The arm joins a hand drill's crank knob to its gear wheel. Measure from the wheel's axis.

The wheel offers a flat seat with a key standing in it, 6.1 mm wide, from 4.1 to 8.5 mm out, where its end is rounded about the wheel's axis. At 22.5 mm there is a boss, 12 mm across and level with the seat, tapped for an M5 screw. A washer turns over the hub 3.1 mm above the seat, and the arm must pass under it. At 64.5 mm the knob's pin stands up from the arm, with a 7 mm shoulder and a 5 mm tail for riveting.

The hand puts 100 N on the knob, either round the circle or straight down. Damp sheds and sweaty hands. 20,000 a year.

Pressing down is the hard case, because the washer allows only 3 mm of thickness. If the whole 4,200 N mm reached the screw hole, a strip 15.5 mm wide would see 272 MPa. S355 steel yields at 355, so I use that, pierced and blanked flat, tumbled and zinc plated.

One screw alone would let the arm pivot, so the inner end is a fork over the key. Its slot is 6.3 mm wide, 0.1 mm clear on each side, and runs from 4.5 to 9.1 mm, past the key's end. Cranking at 100 N loads the key with about 260 N (100 × 42 / 16), which gives 64 MPa at the root of a prong.

The holes are 5.2 mm for the screw and 5.1 mm for the rivet. The outer end stops at 72.5 mm with 7 mm corners, for the hand's sake and to leave metal round the rivet.

The part in CadQuery (millimetres):

```python
"""Crank arm."""

import cadquery as cq

HUB_R = 8.5
CRANK_R = 64.5
ARM_W = 15.5
ARM_T = 3
ARM_END = 4.5
KEY_W, KEY_PLAY = 6.1, 0.1  # the hub's key in the arm's fork
SCREW_X = 22.5
SCREW_HOLE = 5.2
FORK_X, FORK_Y, ARM_TIP = HUB_R + 0.6, KEY_W / 2 + KEY_PLAY, CRANK_R + 8
ARM_SIDE = [(-FORK_X, FORK_Y, ARM_T / 2), (-ARM_END, FORK_Y, ARM_T / 2), (-ARM_END, ARM_W / 2, 2), (-ARM_TIP, ARM_W / 2, 7)]  # corners as (x, y, radius)
ARM = ARM_SIDE + [(x, -y, radius) for x, y, radius in ARM_SIDE[::-1]]
RIVET_D = 5
ARM_HOLES = [(-SCREW_X, SCREW_HOLE), (-CRANK_R, RIVET_D + 0.1)]

arm = cq.Workplane("XY").polyline([corner[:2] for corner in ARM]).close().extrude(ARM_T)
for x, y, radius in ARM:
    arm = arm.edges(cq.selectors.NearestToPointSelector((x, y, ARM_T / 2))).fillet(radius)
for x, diameter in ARM_HOLES:
    arm = arm.faces(">Z").workplane(origin=(x, 0, ARM_T)).hole(diameter)

result = arm
```
